A quadcopter's motor pod needs a top that keeps out rain and presses the arm tube into its saddle. Take the motor axis and the tube axis as datums; "inboard" is toward the hub.

- The pod's plate lies 15.5 mm below the tube axis. It is 38 mm wide and ends 86 mm inboard, with 7 mm corners.
- The tube, 15.875 mm in diameter, enters from inboard and stops 37 mm from the motor axis.
- Saddle seats support it at 81.5 and 50 mm inboard.
- M2.5 threads lie under the plate at 80 and 23.5 mm inboard, 13.5 mm either side.
- A baffle on the saddle, 19 mm wide and 1 mm thick, stands on the plate with its inboard face 84.3 mm from the motor axis. It reaches up round the tube to 1 mm below the tube axis, and shuts the slot that the cap's end wall needs to drop over the tube.
- A 1 mm foam gasket lies along the plate's edge, with a gap for the baffle, and crosses the plate round the motor, 20.3 to 22.3 mm from its axis.
- The motor's can, 37.5 mm across, spins on the motor axis.
- Propeller blades pass 33 mm above the tube axis.

Yearly need: 600, for outdoor use with frequent knocks.

The cap has to clamp and seal at once, so its rim must not bottom on the plate first. I stop the rim 0.7 mm above the plate, which squeezes the gasket by 0.3 mm. Two inner ribs, each 2.5 mm thick, bear on the tube near the saddle seats. The inboard screws straddle the tube and pull the cap down onto it. The other two have no seat between them, so 0.7 mm feet carry their load to the plate.

Sintered PA12 gives a 1 mm skin with ribs and screw columns in one piece, and gloss paint covers it. The sides lean inward above a knee, following the round tube. Round scallops sink the screw heads into the slopes.

The motor end is cut to a radius of 20.3 mm, which leaves 1.5 mm to the spinning can. The section near the motor stands 1.1 mm higher.

The part in CadQuery (millimetres):

```python
"""Pod cap."""

import cadquery as cq

MOTOR_R = 275
WALL = 1                                    # sintered nylon
CLEAR = {1.6: 1.9, 2: 2.4, 2.2: 2.6, 2.5: 2.9, 3: 3.4}
TUBE_D = 15.875
TUBE_IN = 61
TUBE_L = 177
POD_W, POD_IN, POD_CORNER = 38, -86, 7
PLATE_TOP = -15.5
BOX_W = 37
CLAMP_X = (-80, -23.5)
CLAMP_Y = 13.5
COLUMN_D = 6.2
CAP_GAP, CAP_KNEE, CAP_TOP, CAP_TOP_Y, CAP_BAND, CAP_BAND_X = 0.7, -9, 9.6, 8.2, 1.1, -46
CAP_MOTOR_R, SCALLOP_D, SCALLOP_Z = 20.3, 7, -6.5
SEAT_X = (-81.5, -50)
CLAMP_HOLES = [(x, s * CLAMP_Y) for x in CLAMP_X for s in (1, -1)]


def mirrored(half):
    return half + [(-x, y) for x, y in reversed(half)]


def pod_block(width, z):
    inner, corner = POD_IN + (POD_W - width) / 2, POD_CORNER - (POD_W - width) / 2
    return (
        cq.Workplane("XY", origin=(inner, 0, z))
        .box(-inner, width, 30, centered=(False, True, False))
        .edges("|Z and <X")
        .fillet(corner)
    )


def cap_body(x, rise=0, inset=0):
    """The cap's cross-section, run from x to the motor's axis."""
    foot = PLATE_TOP + CAP_GAP - 2 * inset
    points = mirrored([(BOX_W / 2, foot), (BOX_W / 2, CAP_KNEE), (CAP_TOP_Y + rise, CAP_TOP + rise)])
    section = cq.Workplane("YZ", origin=(x, 0, 0)).polyline(points).close()
    if inset:
        section = section.offset2D(-inset)
    return (
        section.extrude(-x)
        .edges("|X").edges(">>Z[1]").fillet(3 - inset)
        .edges("|X").edges(">Z").fillet(6 - inset)
    )


def cylinders(points, diameter, z, height):
    return cq.Workplane("XY", origin=(0, 0, z)).pushPoints(points).circle(diameter / 2).extrude(height)


foot, end = PLATE_TOP + CAP_GAP, POD_IN + (POD_W - BOX_W) / 2
skin = (
    cap_body(end)
    .union(cap_body(CAP_BAND_X, CAP_BAND))
    .intersect(pod_block(BOX_W, foot))
    .cut(cylinders([(0, 0)], 2 * CAP_MOTOR_R, -20, 40))
)

ribs = (
    cq.Workplane("XY")
    .pushPoints([(x, 0) for x in (SEAT_X[0] + 2.5, SEAT_X[1])])
    .rect(2.5, POD_W)
    .extrude(20, both=True)
)
room = (
    cap_body(end, inset=WALL)
    .union(cap_body(CAP_BAND_X + WALL, CAP_BAND, WALL))
    .intersect(pod_block(BOX_W - 2 * WALL, foot - 1))
    .cut(cylinders([(0, 0)], 2 * (CAP_MOTOR_R + WALL), -20, 40))
    .cut(cylinders(CLAMP_HOLES, SCALLOP_D + 2 * WALL, SCALLOP_Z - WALL, 20))
    .cut(cylinders(CLAMP_HOLES, COLUMN_D - 0.8, -20, 40))
    .cut(ribs)     # ribs that bear on the tube
)

tube = (
    cq.Workplane("YZ", origin=(POD_IN, 0, 0))
    .moveTo(-TUBE_D / 2, -20)
    .lineTo(-TUBE_D / 2, 0)
    .threePointArc((0, TUBE_D / 2), (TUBE_D / 2, 0))
    .lineTo(TUBE_D / 2, -20)
    .close()
    .extrude(TUBE_IN + TUBE_L + 2 - MOTOR_R - POD_IN)
)
feet = [(x, y) for x, y in CLAMP_HOLES if x == CLAMP_X[1]]
cap = (
    skin.cut(room)
    .cut(tube)
    .union(cylinders(feet, COLUMN_D - 0.8, PLATE_TOP, CAP_GAP))     # feet under the two screws that straddle no seat
    .cut(cylinders(CLAMP_HOLES, SCALLOP_D, SCALLOP_Z, 20))
    .cut(cylinders(CLAMP_HOLES, CLEAR[2.5], SCALLOP_Z, -20))
)

result = cap
```
